An opening in the front of an oil-filled casting needs a removable lid that ends flush with the painted face. The casting has a recess 125 × 72 mm with 9 mm corners, 4 mm deep. From the recess's centre, M4 threads lie at ±54 and ±27 mm. The opening in its floor is 92 × 44 mm, and a 3 mm O-ring lies round it in a groove 2.3 mm deep, centred 5 mm outside the opening. The oil is splashed about and may reach some 0.2 bar when warm; coolant and chips strike the outside. We build 300 castings a year, each with one such opening.

Flush means 4 mm thick, and no screw head may stand out. I use mild steel S235, cut flat, countersunk and painted to match the casting. The outline is 124 × 71 mm with 8.5 mm corners, 0.5 mm smaller all round than the recess, so paint on both edges doesn't jam it.

Four countersunk M4 screws hold it; their 9 mm heads sink fully into the plate. The oil pushes little: 102 × 54 mm inside the seal at 0.02 MPa is about 110 N. The screws mainly have to press the O-ring 0.7 mm into its groove. The plate sits metal to metal on the recess's floor, so the squeeze is fixed by the groove and not by how hard anyone tightens.

The part in OpenSCAD (millimetres):

```openscad
// Cradle cover.

$fn = 96;

COVER_T = 4;
COVER_GAP = 0.5;
CLEARANCE = 4.5;  // M4
SINK_D = 9;  // ISO 10642 M4 head

length = 125;
width = 72;
corner_radius = 9;
screw_x = 54;
screw_y = 27;

eps = 0.01;

module rounded_rect(size, r) {
    offset(r = r)
        square([size.x - 2 * r, size.y - 2 * r], center = true);
}

// Through hole with a 90 degree countersink, its head flush with z = COVER_T
module screw_hole() {
    sink_depth = (SINK_D - CLEARANCE) / 2;

    translate([0, 0, -eps])
        cylinder(d = CLEARANCE, h = COVER_T + 2 * eps);
    translate([0, 0, COVER_T - sink_depth])
        cylinder(r1 = CLEARANCE / 2, r2 = SINK_D / 2 + eps, h = sink_depth + eps);
}

difference() {
    linear_extrude(height = COVER_T)
        rounded_rect([length - 2 * COVER_GAP, width - 2 * COVER_GAP],
                     corner_radius - COVER_GAP);

    for (x = [-screw_x, screw_x], y = [-screw_y, screw_y])
        translate([x, y, 0])
            screw_hole();
}
```
